- Presses a 3 mm square chip into its pocket from inside a hinged lid. It must lie flat on the chip although the lid arrives at an angle; allow 2° of rocking.
- Datum: chip centre, lid shut, z 0 at the lid's rim; mm.
- Chip top: z −1.45 (thinnest) to −0.75 (thickest). The latched lid may sit 0.24 above its home position, and the thinnest chip must still be pressed.
- Pocket walls: 3.13 square.
- Lid recess: 16.96 × 11.06, 2.35 deep. Behind it a hollow, 14 × 9.2, up to z 6.5.
- A 1.2 pin crosses the lid at y 0, z 3.4. Round bosses of 1.7 radius surround it beyond x ±7.
- Four springs, 5.4 long from z 6.5, push down at (±3.2, ±2.9), bore 2.0; up to 9.7 N together.
- −40 to 150 °C, 4,000 loadings.
- 20,000 a year.

Between thinnest and thickest chip the pad must move 0.7 mm, and the lid's own rise adds 0.24. The boss therefore reaches down to z −1.85. With the lid home it is lifted 0.4 to 1.1 mm, and the thinnest chip still lifts it 0.16 mm after the lid has risen.

Two lugs hang on the cross pin by slots that allow 1.15 mm of travel. The slots are 1.44 mm wide on the round 1.2 mm pin, about which the pad can also rock.

The boss is 2.4 mm square, which clears the pocket walls. Its 0.25 mm rounded edge meets the chip first as the lid swings down. The flat left over, less a 0.8 mm vent hole, is about 3.1 mm², so 9.7 N presses with about 3 MPa.

Hollows in the back clear the lid's pin bosses at full lift, and four tapered spigots hold the springs. PEI is moulded with two side slides for lugs, slots and hollows; one of them also forms the small slot in the pad's end, under its hollow. Without draft the boss, the pad's edges and the lugs' inner faces, 4.05 mm tall, would drag in the mould, so they have 0.5°, and so has the vent hole. On boss and lugs it is added toward the root, at most 0.04 mm a face, so that the boss keeps its 2.4 mm at the tip. The pad's edges draw in by 0.01 mm toward the back, so that the pad still fits the lid's recess.

CAD program (FreeCAD, mm):

```python
"""Pressure pad."""

import FreeCAD as App
import Part
from FreeCAD import Vector

PLAY = 0.12
SLOPE = 0.00873  # 0.5° of draft
PIN_D = 1.2
SEAT_Z = -1.6
PIN_BOSS_R = 1.7
PAD, PAD_Z, PAD_T, PAD_PIN = (16.6, 10.7), 0, 1.1, (0, 3.4)
BOSS, BOSS_EDGE_R, VENT_D = 2.4, 0.25, 0.8
BOSS_Z = SEAT_Z - 0.25
PAD_NOTCH, PAD_NOTCH_X, PAD_FIELD, PAD_FIELD_X = (2.4, 1.4), 6, (1.2, 5, 0.1), -6.1
PAD_TRAVEL = 1.15
LUG_X = 5.6
LUG_T = 1.2
LUG_R = 1.75
PAD_SEATS = [(x, y) for x in (-3.2, 3.2) for y in (-2.9, 2.9)]


def block(length, width, height, x, y, z):
    """Box centred on x and y, with its underside at z."""
    return Part.makeBox(length, width, height, Vector(x - length / 2, y - width / 2, z))


def drafted(length, width, height, x, y, z, way=1):
    """Block of this length and width at z, whose sides spread toward its top, or close in if way is -1."""
    a, b, s = length / 2, width / 2, way * height * SLOPE
    wedge = Part.makeWedge(-a, 0, -b, -b - s, -a - s, a, height, b, b + s, a + s)  # tapers along Y
    return wedge.rotated(Vector(0, 0, 0), Vector(1, 0, 0), 90).translated(Vector(x, y, z))


def slot(length, width):
    """Face of a round-ended slot along X, centred on the origin."""
    a, r = (length - width) / 2, width / 2
    return Part.Face(Part.Wire([
        Part.LineSegment(Vector(-a, -r, 0), Vector(a, -r, 0)).toShape(),
        Part.Arc(Vector(a, -r, 0), Vector(a + r, 0, 0), Vector(a, r, 0)).toShape(),
        Part.LineSegment(Vector(a, r, 0), Vector(-a, r, 0)).toShape(),
        Part.Arc(Vector(-a, r, 0), Vector(-a - r, 0, 0), Vector(-a, -r, 0)).toShape(),
    ]))


def bottom_edges(shape):
    z = shape.BoundBox.ZMin
    return [e for e in shape.Edges if abs(e.CenterOfMass.z - z) < 1e-4]


back_z = PAD_Z + PAD_T
pad = drafted(*PAD, PAD_T, 0, 0, PAD_Z, -1)
notch_y = PAD[1] / 2  # the notches are cut from beyond the edge
for x in (-PAD_NOTCH_X, PAD_NOTCH_X):
    for y in (-notch_y, notch_y):
        pad = pad.cut(drafted(PAD_NOTCH[0], 2 * PAD_NOTCH[1], PAD_T, x, y, PAD_Z))
# A side slide forms this slot, so it has no draft
pad = pad.cut(slot(1.6, 1.1).translated(Vector(PAD[0] / 2, 0, PAD_Z)).extrude(Vector(0, 0, PAD_T)))
pad = pad.cut(block(*PAD_FIELD, PAD_FIELD_X, 0, PAD_Z))  # field for the size mark

# Boss, which flares out where it meets the pad
boss = drafted(BOSS, BOSS, PAD_Z - BOSS_Z, 0, 0, BOSS_Z)
boss = boss.makeFillet(BOSS_EDGE_R, bottom_edges(boss))
flare = block(BOSS + 2 * 0.25, BOSS + 2 * 0.25, 2 * 0.25, 0, 0, PAD_Z - 0.25)
flare = flare.makeChamfer(0.25, bottom_edges(flare))
pad = pad.fuse([boss, flare]).removeSplitter()
vent_h = back_z - BOSS_Z
pad = pad.cut(Part.makeCone(VENT_D / 2, VENT_D / 2 + vent_h * SLOPE, vent_h, Vector(0, 0, BOSS_Z)))

# Hollows in the back, which clear the lid's pin bosses
for x in (LUG_X + LUG_T, -PAD[0] / 2):
    pad = pad.cut(Part.makeCylinder(
        PIN_BOSS_R + 0.3,
        PAD[0] / 2 - LUG_X - LUG_T,
        Vector(x, 0, PAD_PIN[1] - PAD_TRAVEL + 0.25),
        Vector(1, 0, 0),
    ))

# Slotted lugs, on which the pad rocks and lifts, and spring spigots
sides = Part.makePolygon([
    Vector(LUG_X, -LUG_R, PAD_PIN[1]),
    Vector(LUG_X, -LUG_R - 0.2, back_z),
    Vector(LUG_X, LUG_R + 0.2, back_z),
    Vector(LUG_X, LUG_R, PAD_PIN[1]),
])
top = Part.Arc(
    Vector(LUG_X, LUG_R, PAD_PIN[1]),
    Vector(LUG_X, 0, PAD_PIN[1] + LUG_R),
    Vector(LUG_X, -LUG_R, PAD_PIN[1]),
).toShape()
lug = Part.Face(Part.Wire(sides.Edges + [top])).extrude(Vector(2 * LUG_T, 0, 0))
pin_slot = slot(PIN_D + PAD_TRAVEL, PIN_D + 2 * PLAY).rotated(Vector(0, 0, 0), Vector(0, 1, 0), -90)
pin_slot = pin_slot.translated(Vector(LUG_X, 0, PAD_PIN[1] - PAD_TRAVEL / 2))
lug = lug.cut(pin_slot.extrude(Vector(2 * LUG_T, 0, 0))).translated(Vector(-LUG_T, 0, 0))
# The drafted core between the lugs cuts them back to LUG_T at the tip
lug_h = PAD_PIN[1] + LUG_R - back_z
lug = lug.cut(drafted(2 * (LUG_X - lug_h * SLOPE), PAD[1], 2 * lug_h, 0, 0, back_z))
lugs = [lug, lug.rotated(Vector(0, 0, 0), Vector(0, 0, 1), 180)]
spigots = [Part.makeCone(0.95, 0.8, 1, Vector(*seat, back_z)) for seat in PAD_SEATS]

result = pad.fuse(lugs + spigots).removeSplitter()
Part.show(result)
```
